When a prosthetic foot lands on its heel, something soft must take the blow between the flat steel sole spring and the stiff main spring above it.

Requirements, with x forward from the shank's axis and z up from the floor:
- The sole spring's upper face is at z = 5.16. The part stays on this spring.
- The main spring's flat underside is at z = 45, behind x = 15. It lifts off as the wearer rolls forward, so nothing may tie the part to it.
- The clear area on the sole spring starts at x = -53. It is 31 mm wide at x = -51 and widens forward.
- Up to 1,800 N at heel strike, at every step.
- It lives inside a closed foot shell, with sweat and rain.
- 4,000 pieces a year.

Natural rubber suits a cushion that is squeezed at every step, because it returns most of the energy and warms little. It is moulded to shape and glued to the sole spring only, so the upper spring can lift away.

The block fills the full height from 5.16 to 45 mm. It is 49 mm long at the foot and 30 at the top, and its rear face slopes forward, so the glued face is the larger one. The width of 30 mm just fits the clear area at the heel.

A solid block would be stiff, so a 14 mm hole runs across it at mid-height. That leaves about 26 x 30 mm of rubber there: 1,800/780 = 2.3 MPa. The real stiffness has to be found by test, and the rubber's hardness can be changed without a new mould.

The four edges that run across are rounded by 2 mm. The mould parts at mid-width, with 1 degree of draft to each side.

CAD program (build123d, mm):

```python
"""Heel wedge."""

from build123d import *

SHELL_WALL = 2.5
SOLE_PLATE = 2.66
KEEL_TOP = 51
KEEL_SEAT = SHELL_WALL + SOLE_PLATE
KEEL_ROOT = 6
WEDGE, WEDGE_WIDTH = [(-51, KEEL_SEAT), (-2, KEEL_SEAT), (-6, KEEL_TOP - KEEL_ROOT), (-36, KEEL_TOP - KEEL_ROOT)], 30
WEDGE_HOLE, WEDGE_HOLE_AT = 14, (-21, 24)

with BuildPart() as wedge:
    with BuildSketch(Plane.XZ) as side:
        Polygon(*WEDGE, align=None)
        fillet(side.vertices(), 2)
        with Locations(WEDGE_HOLE_AT):
            Circle(WEDGE_HOLE / 2, mode=Mode.SUBTRACT)
    extrude(amount=WEDGE_WIDTH / 2, both=True, taper=1)

result = wedge.part
```
